A network chip on a plug-in card gives off 9 W and needs a heat sink.

Datum: the card's own axes, in mm.
- Card: x 0 to 96, y -31 to 28, with a leg at x 0 to 32 that reaches down to y -51. Stay within it.
- Chip: 17 x 17, centred at (50.5, -8.5), its top 3.3 above the card.
- Two sprung push pins, with 2.9 shanks and 4.5 heads, hold the sink down at (62, 4) and (39, -21).
- Three captive screws with 7 mm heads, at (7, 22), (25, -44) and (90, 0), must stay free to turn with a cross-head driver.
- The server's cover is 9.8 above the chip, but 9.5 at x 72 to 75, where a groove is pressed 0.3 into it, and 7.2 from x 92 on, where its rear edge is folded under.

Air arrives from two lanes that merge just ahead of the card, so its direction varies. It may be 50 °C. Two cards per server, 80,000 sinks a year.

Height is short but the card is large, so the sink spreads the heat sideways. A 2 mm plate covers most of the card, and studs rise another 6 mm from it. The total of 8 mm leaves 1.8 mm under the cover, and 1.5 mm under its groove. It would not fit under the folded edge, so the sink ends at x 87.

Studs suit air of changing direction, where straight fins would block a cross-flow. There are 123 on a 5 mm grid, 2.6 mm square at the root and 2 mm at the tip.

This shape is die-cast in A380 aluminium. The taper of the studs, 3 degrees a side, lets them leave the die, and the plate's edge has 1.5 degrees.

The plate starts at x 12, ends at y -37 on the leg and is notched at x 82, which keeps it clear of all three screw heads. Studs are left out round the two 3.2 mm pin holes, so the pins can be pressed in. One corner of the plate is also bare.

The model, in FreeCAD:

```python
"""Mezzanine sink. X and Y are the card's; Z is 0 on top of the chip, 3.3 above the card."""

import math

import FreeCAD as App
import Part
from FreeCAD import Vector

CAST_DRAFT = 1.5
M3_CLEAR = 3.2
MEZZ_PINS = [(62, 4), (39, -21)]

studs = [(14.5 + 5 * i, 25.5 - 5 * j) for i in range(15) for j in range(13)]
studs = [(x, y) for x, y in studs if (y > -28 or x < 30) and not (x < 58 and y > 10) and not (x > 79 and abs(y) < 8)
         and all(max(abs(x - u), abs(y - v)) > 4.5 for u, v in MEZZ_PINS)]

outline = [(12, -37), (32, -37), (32, -28), (87, -28), (87, -6), (82, -6), (82, 6), (87, 6), (87, 28), (12, 28)]


def profile(z):
    """Outline at height z, drafted inwards, with its corners rounded to 1 at z = 0."""
    inset = z * math.tan(math.radians(CAST_DRAFT))
    points = [Vector(x, y, z) for x, y in outline]
    arcs = []
    for i, corner in enumerate(points):
        back = (points[i - 1] - corner).normalize()
        ahead = (points[(i + 1) % len(points)] - corner).normalize()
        center = corner + back + ahead
        # outer corners tighten towards the top, inner ones open up
        radius = 1 - inset if ahead.cross(back).z > 0 else 1 + inset
        middle = (back + ahead).normalize()
        arcs.append((center - ahead * radius, center - middle * radius, center - back * radius))

    edges = []
    for i, (start, middle, end) in enumerate(arcs):
        edges.append(Part.Arc(start, middle, end).toShape())
        edges.append(Part.LineSegment(end, arcs[(i + 1) % len(arcs)][0]).toShape())
    return Part.Wire(edges)


def square(side, z):
    h = side / 2
    return Part.makePolygon([Vector(-h, -h, z), Vector(h, -h, z), Vector(h, h, z), Vector(-h, h, z), Vector(-h, -h, z)])


plate = Part.makeLoft([profile(0), profile(2)], True, True)
for x, y in MEZZ_PINS:
    plate = plate.cut(Part.makeCylinder(M3_CLEAR / 2, 2, Vector(x, y, 0)))

pin = Part.makeLoft([square(2.6, 2), square(2.6 - 2 * 6 * math.tan(math.radians(3)), 8)], True, True)
pins = [pin.translated(Vector(x, y, 0)) for x, y in studs]

result = plate.multiFuse(pins).removeSplitter()
Part.show(result)
```
